All electronics of a sweeping robot stand on one shelf under its bonnet. Datum: midway between two side rails, at their rear nuts; x forward.

- Rails: 38.1 wide, centrelines y = ±460, with M6 nuts at x = 0 and 500. A bar of the same height joins them at x = 560; keep behind its front face, x = 579. Posts end at x = −61.
- Sixteen units, 14 kg together, each on two M5 screws in 18 mm ears at its ends: 220 × 170, 190 × 130, five 130 × 74, four 120 × 84, 110 × 92, 70 × 104, 90 × 70, two 60 × 56.
- A circuit board on six press-in standoffs (4.2 mm holes), under a 178 × 118 hood with four M5 screws.
- Thirteen cables, 5 to 14 mm, drop to the chassis.
- Units are changed from above only. Damp. 100 a year.

One sheet of 2.28 mm S235 carries everything, laser cut and zinc plated. It is 958 mm wide and so rests on both rails and the front bar. Only the rear edge hangs free, over 882 mm, and there I bend down a 32 mm flange that drops between the rails. The sheet itself weighs 11 kg. With a quarter of all 25 kg at 3 g, some 184 N, the flange alone sees about 51 MPa.

Nobody can hold a nut underneath. The sheet therefore has 36 holes of 6.4 mm for M5 self-clinching nuts, two for each unit and four for the hood, and six of 4.2 mm for the standoffs. Four 6.6 mm holes fit the rails' nuts.

The cables go down through one slot, 440 by 40 mm, set across the deck between the drivers' row and the units behind, so that they drop straight from their sockets. Its edge gets a rubber strip.

CAD program (CadQuery, mm):

```python
"""Electrical deck. Here the rails' rear nuts lie at x = 640, and the rails' top at z = 0."""

import cadquery as cq

SHEET = 2.28
TUBE = 38.1
CLEAR = {3: 3.4, 4: 4.5, 5: 5.5, 6: 6.6, 8: 9, 10: 11, 12: 13.5}  # ISO 273 clearance holes
CLINCH_HOLE = 6.4
SIDES = (-1, 1)  # right, left
RAIL_Y = 460
RAIL_IN = RAIL_Y - TUBE / 2
RAIL_OUT = RAIL_Y + TUBE / 2
FRONT_POST_X = 1200
BOARD_HOLES = [(x, s * 44) for x in (-74, 0, 74) for s in SIDES]
BOARD_AT = (700, -120)
HOOD_SCREWS = [(s * 96, t * 40) for s in SIDES for t in SIDES]
E_DECK_X0 = 590
E_DECK_SCREWS = [(x, s * RAIL_Y) for x in (640, 1140) for s in SIDES]
UNITS = {  # length, width, height of the case; where it stands on the electrical deck
    "traction": ((190, 130, 70), [(760, 358)]),
    "driver": ((130, 74, 45), [(1012, 385 - 90 * k) for k in range(5)]),
    "converter": ((120, 84, 50), [(1000, -392), (760, 30)]),
    "relays": ((120, 84, 50), [(760, 130)]),
    "contactor": ((60, 56, 72), [(712, 260), (712, 202)]),
    "safety": ((110, 92, 45), [(740, -255)]),
    "fuses": ((70, 104, 40), [(820, 229)]),
    "computer": ((220, 170, 80), [(1000, -160)]),
    "router": ((120, 84, 35), [(760, -350)]),
    "navigator": ((90, 70, 35), [(1000, -295)])}
CABLE_SLOT = (897, 205, 440, 40)  # x, y, length, width
UNIT_EAR = (18, 3)


def holes(d, places):
    """Drills that go right through the deck's sheet."""
    return cq.Workplane("XY").pushPoints(places).circle(d / 2).extrude(SHEET)


POST_HALF = TUBE / 2


def unit_screws(size):
    return [(s * (size[0] + UNIT_EAR[0]) / 2, s * (size[1] / 2 - 10)) for s in SIDES]


def unit_screw_places():
    return [(x + dx, y + dy) for size, places in UNITS.values() for x, y in places for dx, dy in unit_screws(size)]


def standoff_places():
    return [(BOARD_AT[0] + x, BOARD_AT[1] + y) for x, y in BOARD_HOLES]


def hood_screw_places():
    return [(BOARD_AT[0] + x, BOARD_AT[1] + y) for x, y in HOOD_SCREWS]


front = FRONT_POST_X + POST_HALF - 1

plate = (
    cq.Workplane("XY", origin=(E_DECK_X0 + 12, 0, 0))
    .box(front - E_DECK_X0 - 12, 2 * RAIL_OUT, SHEET, centered=(False, True, False))
    .edges("|Z")
    .fillet(3)
)
cable_slot = (
    cq.Workplane("XY", origin=(CABLE_SLOT[0], CABLE_SLOT[1], 0))
    .slot2D(CABLE_SLOT[2], CABLE_SLOT[3], 90)
    .extrude(SHEET)
)

# the rear edge, bent down with an inside radius of SHEET
lip = (
    cq.Workplane("XZ")
    .moveTo(E_DECK_X0 + 20, SHEET)
    .lineTo(E_DECK_X0 + 2 * SHEET, SHEET)
    .tangentArcPoint((E_DECK_X0, -SHEET), relative=False)
    .lineTo(E_DECK_X0, -30)
    .lineTo(E_DECK_X0 + SHEET, -30)
    .lineTo(E_DECK_X0 + SHEET, -SHEET)
    .tangentArcPoint((E_DECK_X0 + 2 * SHEET, 0), relative=False)
    .lineTo(E_DECK_X0 + 20, 0)
    .close()
    .extrude(RAIL_IN - 6, both=True)
)

result = (
    plate.cut(cable_slot)
    .union(lip)
    .cut(holes(CLEAR[6], E_DECK_SCREWS))
    .cut(holes(CLINCH_HOLE, unit_screw_places() + hood_screw_places()))
    .cut(holes(4.2, standoff_places()))
)
```
